The links of a small robot's plastic track hinge on pins that must stay put in one link, turn freely in the next, and come out again when the track is opened. From the track's inboard face, where the pin enters, the holding link has a seat of 1.5 ± 0.045 mm diameter down to 3.1 mm deep, which then narrows to 1.33 mm at 3.27 mm deep as a stop; beyond it the bores are at least 1.3 mm in the holding link and 1.4 mm in the turning one, alternating across a track 42 mm wide. Nothing may stick out at either edge, the track pulls with up to 12 N indoors, and 224,000 are needed a year.

At this quantity the pin is cold-headed from wire: sheared, pointed and swelled at one end in two blows, then knurled. The swelled end and its cone take 5 mm of wire, or 4.2 diameters, and in a single blow anything over about 2.5 buckles. Stainless 304 needs no plating that could wear off in the hinge.

The body is 1.2 mm, which leaves at least 0.1 mm of play in the holding link and 0.2 in the turning one. Strength doesn't decide it: 12 N on a single 1.13 mm² section is only 11 MPa.

The swelled end is 1.6 ± 0.02 mm over a straight knurl 2.5 mm long. It is 0.1 larger in diameter than the 1.5 mm seat, and 0.035 to 0.165 over both tolerances, so its crests always bite. A short cone ahead of the knurl meets the seat's stop and sets the depth.

At 41 mm long, the pin lies 0.5 mm below both edges. The far end tapers over 1 mm to 0.7, which finds its way through each bore going in. A punch on that end pushes it out again.

The part in FreeCAD (millimetres):

```python
"""Track pin. z = 0 is the knurled end, 0.5 mm inside the track's inboard face, and z points outboard. The pin is pushed out again by its point."""

import FreeCAD as App
import Part
from FreeCAD import Vector

TRACK_W = 42
PIN_D, PIN_SUNK, PIN_TIP_D, PIN_POINT_L = 1.2, 0.5, 0.7, 1
PIN_KNURL_D = 1.6
PIN_KNURL_L = 2.5
PIN_CONE_L = 0.4
PIN_L = TRACK_W - 2 * PIN_SUNK


def half_section(*points):
    """A profile of (radius, z) points, to be revolved about z."""
    corners = [Vector(r, 0, z) for r, z in points]
    return Part.Face(Part.makePolygon(corners + corners[:1]))


PIN_SECTION = [(0, 0), (PIN_KNURL_D / 2, 0), (PIN_KNURL_D / 2, PIN_KNURL_L), (PIN_D / 2, PIN_KNURL_L + PIN_CONE_L),
               (PIN_D / 2, PIN_L - PIN_POINT_L), (PIN_TIP_D / 2, PIN_L), (0, PIN_L)]

pin = half_section(*PIN_SECTION).revolve(Vector(0, 0, 0), Vector(0, 0, 1), 360)

result = pin
Part.show(result)
```
